- End piece of an adjustable link between two levers in a shear's blade gap gear.
- Lever joint: a shoulder screw with an M12 thread, 18 mm long, is tightened into this piece, and the lever, 24 mm thick, turns on its shoulder. The screw must not stand out on the far side.
- Link rod: M16 threaded rod, square to the screw. It ends about 40 mm from the screw's axis and is locked by a nut 70 mm from it.
- The link's length must be adjustable by some 10 mm at each end, so that both sides of the machine can be set alike.
- Force along the rod: up to 4.8 kN, pulling.
- Room: 28 mm on each side of the rod's axis; 60 mm from the lever's face to the housing; 17 mm from the screw's axis to the front wall, when the front lever is swung fully forward.
- Four per machine, 240 a year.

Two threads at right angles do the whole job, so the eye is a plain block, milled from C45 flat bar and blackened.

It is 25 mm thick. The screw's 18 mm of thread therefore ends inside, and the M16 thread in the end face keeps 4.5 mm of metal on each side. The width of 32 mm fits the 28 mm of room on either side of the axis. The end round the screw has R15 corners. With them it passes the front wall by 1 mm; square ones would strike it, because the link slopes.

The M16 thread starts 70 mm from the screw's axis, where the lock nut bears, and is 40 mm deep. The rod fills some 30 mm of it. The other 10 mm let the eye be screwed further on to shorten the link. The drilled hole stops 18 mm short of the M12 hole.

Stress decides nothing here. The weakest section is across the M12 hole, (32 − 12) × 25 = 500 mm², and the middle of the lever lies some 25 mm to one side of the rod's axis. Even if the eye took all the bending from that, it would see 4,800 / 500 + 4,800 × 25 / (20 × 25² / 6) = 67 MPa, and C45 yields at some 300 MPa.

The part in FreeCAD (millimetres):

```python
"""Link eye."""

import FreeCAD as App
import Part
from FreeCAD import Vector

LEFT = Vector(-1, 0, 0)
UP = Vector(0, 0, 1)
METRIC = {3: (0.5, 5.5, 2.5, 5.5, 2.4), 4: (0.7, 7, 3, 7, 3.2), 5: (0.8, 8.5, 4, 8, 4.7), 6: (1, 10, 5, 10, 5.2), 8: (1.25, 13, 6, 13, 6.8), 10: (1.5, 16, 8, 16, 8.4),
          12: (1.75, 18, 10, 18, 10.8), 16: (2, 24, 14, 24, 14.8), 20: (2.5, 30, 17, 30, 18), 24: (3, 36, 19, 36, 21.5), 30: (3.5, 45, 22, 46, 25.6)}


def rounds(points, way, diameter, length):
    return [Part.makeCylinder(diameter / 2, length, Vector(*at), way) for at in points]


def holes(shape, points, way, diameter, depth, counterbore=None):
    shape = shape.cut(rounds(points, way, diameter, depth))
    if counterbore:
        shape = shape.cut(rounds(points, way, *counterbore))
    return shape


def thread_of(size):
    """Major diameter and pitch."""
    return size if isinstance(size, tuple) else (size, METRIC[size][0])


def tap_drill(size):
    diameter, pitch = thread_of(size)
    return round(diameter - pitch, 1) if diameter < 14 else round(2 * (diameter - pitch)) / 2


def tapped(shape, points, way, size, depth):
    """Blind threads, drilled three pitches deeper."""
    diameter, pitch = thread_of(size)
    return holes(shape, points, way, tap_drill(size), depth + 3 * pitch, (diameter, depth))


eye = Part.makeBox(86, 32, 25, Vector(-16, -16, -12.5))
corners = [e for e in eye.Edges if abs(e.CenterOfMass.x + 16) < 0.01 and abs(e.CenterOfMass.z) < 0.01]
eye = eye.makeFillet(15, corners)
eye = holes(eye, [(0, 0, -12.5)], UP, 12, 25)
eye = tapped(eye, [(70, 0, 0)], LEFT, 16, 40)

result = eye
Part.show(result)
```
